- Two magnet arcs are glued into a motor's can. This part sits in the gap between them, pushes them apart against each other, and stays there for life.
- Two gaps per motor, so 400,000 a year.
- Datum: motor axis, and the arcs' rear ends as height 0.
- Arcs: radius 25.6 to 31.95, height 0 to 40, with radial end faces 45° apart at each gap.
- Can: bore radius 32, closed by a shoulder at height 50 with a 4 mm inside corner. Insertion is from the open rear.
- A rotor of radius 25 spins inside; nothing may touch it.
- The part must not creep out along the axis. -30 °C to motor heat.

A bent wire does this with no fixing of its own. I use 1.5 mm spring steel, shaped as a hairpin: a bow of 10.8 mm radius and two straight legs of 20.5 mm that lie along the arcs' end faces. Each leg is about 0.2 mm too wide for the gap, and the bow is left more open than that when bent, so the legs keep pressing.

The wire's plane lies 27.5 mm from the axis. At the middle of the bow that leaves 1.75 mm to the rotor, and the legs meet the arcs near the middle of their thickness.

Beyond the arcs' front ends the legs splay outward by 25° for 7 mm. These ends lie between the arcs and the can's shoulder, so the spring can't slide back out of the gap.

The model, in OpenSCAD:

```openscad
/*
Magnet spring. A hairpin whose legs wedge the two arcs apart; its splayed ends lie between the arcs' ends and the can's shoulder.

The origin is the centre of the bow, 27.5 from the motor axis and at height 19 above the arcs' rear ends; +X points away from the axis, +Z to the can's shoulder.
*/

$fn = 96;

WEDGE_WIRE = 1.5;
WEDGE_R = 10.8;
WEDGE_LEG = 20.5;
WEDGE_KNEE = 3;
WEDGE_SPLAY = 25;
WEDGE_END = 7;

knee_y = WEDGE_R + WEDGE_KNEE * (1 - cos(WEDGE_SPLAY));
knee_z = WEDGE_LEG + WEDGE_KNEE * sin(WEDGE_SPLAY);
tip_y = knee_y + WEDGE_END * sin(WEDGE_SPLAY);
tip_z = knee_z + WEDGE_END * cos(WEDGE_SPLAY);

knee_steps = 12;

// Stations along the wire: y, z and the angle of the cross-section in the YZ plane
line = [
    [-tip_y, tip_z, 180 + WEDGE_SPLAY],
    for (i = [knee_steps:-1:0])
        let (a = WEDGE_SPLAY * i / knee_steps)
        [-WEDGE_R - WEDGE_KNEE * (1 - cos(a)), WEDGE_LEG + WEDGE_KNEE * sin(a), 180 + a],
    for (i = [0:$fn])
        let (a = 180 + 180 * i / $fn)
        [WEDGE_R * cos(a), WEDGE_R * sin(a), a],
    for (i = [0:knee_steps])
        let (a = WEDGE_SPLAY * i / knee_steps)
        [WEDGE_R + WEDGE_KNEE * (1 - cos(a)), WEDGE_LEG + WEDGE_KNEE * sin(a), -a],
    [tip_y, tip_z, -WEDGE_SPLAY]
];

// Round wire of diameter d through the stations of a path
module wire(path, d) {
    n = $fn;
    last = len(path) - 1;

    points = [
        for (p = path, j = [0:n - 1])
            let (t = 360 * j / n, u = d / 2 * sin(t))
            [d / 2 * cos(t), p[0] + u * cos(p[2]), p[1] + u * sin(p[2])]
    ];

    faces = [
        [for (j = [0:n - 1]) j],
        for (k = [0:last - 1], j = [0:n - 1])
            let (m = (j + 1) % n)
            [k * n + j, (k + 1) * n + j, (k + 1) * n + m, k * n + m],
        [for (j = [n - 1:-1:0]) last * n + j]
    ];

    polyhedron(points = points, faces = faces, convexity = 4);
}

module spring() {
    wire(line, WEDGE_WIRE);
}

spring();
```
